Under the lid of our spray gun's cup, one part has to clamp the lid to the post that carries it and also hold the pickup tube. Datum: the lower face of a flat sealing ring, 16 mm outside and 12.2 inside, that lies against the lid.

The post's M12 x 1 spigot stands 7.5 mm below the datum and has a 7 mm paint bore. The pickup tube comes from below on the same axis, with an M10 x 1 thread 10 mm long, and carries no load but its own weight. Paint must pass from tube to post without leaking into or drawing air from the cup.

The lid and a full cup, about 20 N, hang from this joint. It stands in paint vapour and is splashed with paint and thinner. We'll need 20,000 a year, and the gun should stay light.

Two threads on one axis with paint between them make a simple turned part: a sleeve nut in aluminium 6061-T6 from hexagon bar, tapped from both ends. Aluminium keeps it light, and 20 N asks little of an M12 thread.

The upper thread is tapped 9 mm deep and drilled to 10.5, so the 7.5 mm spigot never bottoms, and the nut always closes on the sealing ring first. The 17 mm hexagon is 10 mm high; its chamfered face is still 16.6 mm across and covers the whole 16 mm ring.

The lower thread is 9.5 mm long, nearly all of the tube's 10. The two drillings meet in the middle and make the paint's passage. Below the hexagon the nut is turned down to 15 mm, which leaves 2.5 mm of wall outside the M10 thread. It is 20 mm long in all.

Neither parallel thread is tight by itself. Dry, the M10 would draw air from the cup into the paint, and the M12 would draw it from outside, between post and lid, where the sealing ring doesn't reach. Both threads are therefore assembled with an anaerobic thread sealant that withstands paint thinner, all round and cured before use; it also keeps them from working loose. Aluminium cures it only slowly, so the sealant's activator goes on the nut's threads first.

CAD program (OpenSCAD, mm):

```openscad
// Lid nut.

$fn = 96;

M10_D = 10;
M12_D = 12;
M12_PITCH = 1;

LID_NUT_L = 20;  // takes the pickup tube
HEAD_L = 10;
FLATS = 17;
SHANK_D = 15;
SHANK_CHAMFER = 0.5;

eps = 0.01;

// Hexagon with 30 degree chamfers
face = FLATS - 0.4;
cone_r = face / 2 + HEAD_L / 2 / tan(30);

module chamfers() {
    rotate_extrude()
        polygon([
            [0, -HEAD_L],
            [face / 2, -HEAD_L],
            [cone_r, -HEAD_L / 2],
            [face / 2, 0],
            [0, 0]
        ]);
}

module head() {
    intersection() {
        translate([0, 0, -HEAD_L])
            cylinder(h = HEAD_L, d = FLATS / cos(30), $fn = 6);
        chamfers();
    }
}

module shank() {
    rotate_extrude()
        polygon([
            [0, -LID_NUT_L],
            [SHANK_D / 2 - SHANK_CHAMFER, -LID_NUT_L],
            [SHANK_D / 2, -LID_NUT_L + SHANK_CHAMFER],
            [SHANK_D / 2, -HEAD_L + eps],
            [0, -HEAD_L + eps]
        ]);
}

// Both threads are assembled with activator and a thinner-proof anaerobic sealant
// M12 from the top, in a flat-bottomed hole
module top_bore() {
    translate([0, 0, -10.5])
        cylinder(h = 10.5 + eps, d = M12_D - M12_PITCH);
    translate([0, 0, -9])
        cylinder(h = 9 + eps, d = M12_D);
}

// M10 from the bottom, into the M12 hole
module bottom_bore() {
    translate([0, 0, -LID_NUT_L - eps])
        cylinder(h = 11.5 + eps, d = M10_D);
}

difference() {
    union() {
        head();
        shank();
    }
    top_bore();
    bottom_bore();
}
```
